A handwheel drives this sleeve, which raises a valve's stem without moving along its axis. The datum is the underside of the bridge it turns in.

- Bridge: 6 mm thick, 35 mm bore, with a 2 mm thrust washer on top.
- Stem: Tr20x4 left-hand. Its 22 mm shank must stop against the sleeve 5 mm below the datum.
- Wheel hub, above the washer: 32 mm bore, 25.5 mm long, with a 6 × 6 × 20 mm key. A 2 mm sheet wheel lies on the hub.
- Above that come an 11 mm thick nut and a tube, both M30x1.5.
- Grease enters through the hub, 5 mm above its lower face and opposite the key. It must reach the thread and the sliding faces.
- Push on the bridge 3.2 kN, 9 kN when forced; torque up to 30 Nm.
- 1,500 a year.

It slides on steel at thread, journal and collar, so it is phosphor bronze, turned from bar in two holdings.

The 40 mm collar bears on 295 mm² of bridge: 11 MPa in use, 31 MPa when forced. The journal is 8.6 mm long for 8 mm of bridge and washer, which leaves 0.6 mm of end play. The hub is clamped against the journal's shoulder, so tightening the nut cannot pinch the bridge.

The inner thread is 36 mm long, nine turns, and carries 3.2 kN at about 3 MPa. Above it the bore opens to 21 mm, which shortens the cut. The keyseat is 3.5 mm deep and leaves 2.25 mm over the thread.

On the other side a milled way leads grease along the journal, and a 3 mm hole takes it into the thread. The outer thread holds the 11 mm nut and leaves 10.9 mm for the tube.

CAD program (FreeCAD, mm):

```python
"""Stem nut. Collar under the bridge, journal, keyed hub seat, and the thread for wheel nut and tube.
z runs up from the collar's underside; the datum, the bridge's underside, is at z = 5."""

from math import radians, tan
import FreeCAD as App
import Part
from FreeCAD import Vector

LEAD = 4
FLANK = 15
ROOT_W = 1.4
NUT_MINOR_D = 16
NUT_MAJOR_D = 20.5
STROKE = 90
STEM_X, STEM_RELIEF = 164.5, 6
YOKE_T = 6
BRIDGE_X = 348
BRIDGE_BORE = 35
COLLAR_D, COLLAR_T = 40, 5
JOURNAL_PLAY, END_PLAY = 0.25, 0.6
THRUST_T = 2
HUB_BORE, HUB_PLAY = 32, 0.04
NUT_L, NUT_THREAD_L, NUT_CLEAR_D = 63, 36, 21
FINE_D, FINE_PITCH, FINE_RELIEF = 30, 1.5, 3  # M30x1.5
KEY_B = 6
KEY_L = 20
KEY_IN = 3.5
KEY_Z = 25.5
GREASE_Z, GREASE_WAY, GREASE_DEPTH = 5, 3, 1.2  # from a nipple in the hub to thread, journal and both thrust faces
WHEEL_TURN = -88
WHEEL_T = 2
HUB_L = 25.5
CUP_TOP = HUB_L + WHEEL_T
NUT_X = BRIDGE_X - COLLAR_T
SHANK_L = NUT_X - STROKE - STEM_X
JOURNAL_D = BRIDGE_BORE - JOURNAL_PLAY
JOURNAL_END = COLLAR_T + YOKE_T + THRUST_T + END_PLAY
FINE_Z = JOURNAL_END + CUP_TOP - 0.5
GREASE_FROM, GREASE_TO = COLLAR_T + 2, JOURNAL_END + GREASE_Z
STEM_PHASE = SHANK_L + STEM_RELIEF / 2  # where the stem's groove crosses its own +x
NUT_PHASE = (STEM_X + STEM_PHASE - NUT_X + LEAD / 2 - LEAD * WHEEL_TURN / 360) % LEAD - 2 * LEAD


def turned(*points):
    """A solid of revolution about z, from its section as (diameter, z)."""
    section = [Vector(0, d / 2, z) for d, z in points]
    face = Part.Face(Part.makePolygon(section + section[:1]))
    return face.revolve(Vector(0, 0, 0), Vector(0, 0, 1), 360)


def groove(root_d, open_d, phase, count):
    """The left-hand trapezoidal groove, as one solid of count turns."""
    mouth = ROOT_W / 2 + abs(open_d - root_d) / 2 * tan(radians(FLANK))
    helix = Part.makeLongHelix(LEAD, count * LEAD, root_d / 2, 0, True)
    section = [
        Vector(root_d / 2, 0, -ROOT_W / 2),
        Vector(open_d / 2, 0, -mouth),
        Vector(open_d / 2, 0, mouth),
        Vector(root_d / 2, 0, ROOT_W / 2),
    ]
    profile = Part.makePolygon(section + section[:1])
    thread = Part.Wire(helix.Edges).makePipeShell([profile], True, True)
    return thread.translated(Vector(0, 0, phase))


def slot(length, width, x, z, depth):
    """A round-ended slot, long in z and centred on (x, 0, z), extruded by depth along x."""
    r = width / 2
    low, high = z - length / 2 + r, z + length / 2 - r
    outline = Part.Wire([
        Part.LineSegment(Vector(x, r, low), Vector(x, r, high)).toShape(),
        Part.Arc(Vector(x, r, high), Vector(x, 0, high + r), Vector(x, -r, high)).toShape(),
        Part.LineSegment(Vector(x, -r, high), Vector(x, -r, low)).toShape(),
        Part.Arc(Vector(x, -r, low), Vector(x, 0, low - r), Vector(x, r, low)).toShape(),
    ])
    return Part.Face(outline).extrude(Vector(depth, 0, 0))


seat_d, relief_d, relief_z = HUB_BORE - HUB_PLAY, FINE_D - 1.5 * FINE_PITCH, FINE_Z - FINE_RELIEF
nut = turned((NUT_MINOR_D, 0), (COLLAR_D - 1, 0), (COLLAR_D, 0.5), (COLLAR_D, COLLAR_T), (JOURNAL_D, COLLAR_T), (JOURNAL_D, JOURNAL_END),
             (seat_d, JOURNAL_END), (seat_d, relief_z - 0.5), (seat_d - 1, relief_z), (relief_d, relief_z), (relief_d, FINE_Z), (FINE_D, FINE_Z),
             (FINE_D, NUT_L - 1), (FINE_D - 2, NUT_L), (NUT_CLEAR_D, NUT_L), (NUT_CLEAR_D, NUT_THREAD_L), (NUT_MINOR_D, NUT_THREAD_L))
nut = nut.cut(groove(NUT_MAJOR_D, NUT_MINOR_D - 0.4, NUT_PHASE, NUT_THREAD_L // LEAD + 3))

keyway = slot(KEY_L, KEY_B, HUB_BORE / 2 - KEY_IN, KEY_Z, KEY_B)
grease_groove = slot(GREASE_TO - GREASE_FROM + GREASE_WAY, GREASE_WAY,
                     GREASE_DEPTH - HUB_BORE / 2, (GREASE_FROM + GREASE_TO) / 2, -COLLAR_T)
grease_hole = Part.makeCylinder(GREASE_WAY / 2, HUB_BORE / 2, Vector(-HUB_BORE / 2, 0, GREASE_TO), Vector(1, 0, 0))

result = nut.cut(keyway).cut(grease_groove).cut(grease_hole)
Part.show(result)
```
